We need a roof over the two wheel gearmotors of a depot robot, to keep road dirt and splashes out of the electrical bay above.

Datum: centre of the floor plate's top face, x across the vehicle. The floor plate is 8 mm mild steel. Its two motor openings are 120 mm wide along y and run outward from x = ±50. Upright mild steel walls stand at x = ±250, and the gearboxes pass through them.

The gearmotors lie along x with their axis 8 mm below the datum. Their gearboxes are 90 mm square; the motors are 60 mm square and end at x = ±55. Each motor's cable leaves inward at x = ±150, from a plug that stands 14 mm high on top of the motor. Both ride 22 mm up and down.

Two 8 mm motor cables and two bundles of three thin leads, one coming from the front and one from the rear, must pass through sealed. The bought grommets take 16 mm holes. Electrical boxes stand from y = ±95 outward. Fifty a year.

The cover has to span a 120 mm opening, clear a moving gearbox and join mild steel on all sides. A U bent from 3 mm S235 sheet does that with two bends, and it welds straight to floor and walls.

It is 136 mm wide, so its inside of 130 mm covers the opening with 5 mm to spare each side and stays well short of the boxes at 95 mm. It is 80 mm high. The gearbox's top rises to 45 − 8 + 22 = 59 mm and the roof's underside is at 77 mm, which leaves 18 mm. The length of 500 mm just meets the end walls.

All four 16 mm holes are in the flat top. The motor cables enter at x = ±20, 130 mm inboard of their plugs, so there is a free length to flex as the wheels travel. The lead holes sit at x = 84 and y = ±45, one toward the front and one toward the rear. Their edges lie 7 mm outside the motor's flanks, so the leads pass beside it.

CAD program (CadQuery, mm):

```python
"""Motor tunnel. z = 0 is the roof's top face, 80 mm above the floor plate's top; the walls hang down from it."""

import cadquery as cq

SIDES = (-1, 1)
SLIDE_X = 275
BRIDGE_IN = 22
ARCH_T = 3
TUNNEL_W = 136
TUNNEL_H = 80
ARCH_X = SLIDE_X - BRIDGE_IN - ARCH_T
MOTOR_GROMMETS, LEAD_GROMMETS = [(side * 20, 0) for side in SIDES], [(84, end * 45) for end in SIDES]
GROMMET_HOLE = 16


def rounded_block(length, width, height, radius, bottom):
    return (
        cq.Workplane("XY", origin=(0, 0, bottom))
        .box(length, width, height, centered=(True, True, False))
        .edges("|X and >Z")
        .fillet(radius)
    )


def channel(width, height, thickness, length):
    """Sheet bent to a U with an inside radius of its thickness: its back lies on z = 0, its length runs along x."""
    outside = rounded_block(length, width, height, 2 * thickness, -height)
    inside = rounded_block(length, width - 2 * thickness, height - thickness, thickness, -height)
    return outside.cut(inside)


def make_motor_tunnel():
    return (
        channel(TUNNEL_W, TUNNEL_H, ARCH_T, 2 * ARCH_X)
        .faces(">Z")
        .workplane(origin=(0, 0, 0))
        .pushPoints(MOTOR_GROMMETS + LEAD_GROMMETS)
        .hole(GROMMET_HOLE, ARCH_T)
    )


result = make_motor_tunnel()
```
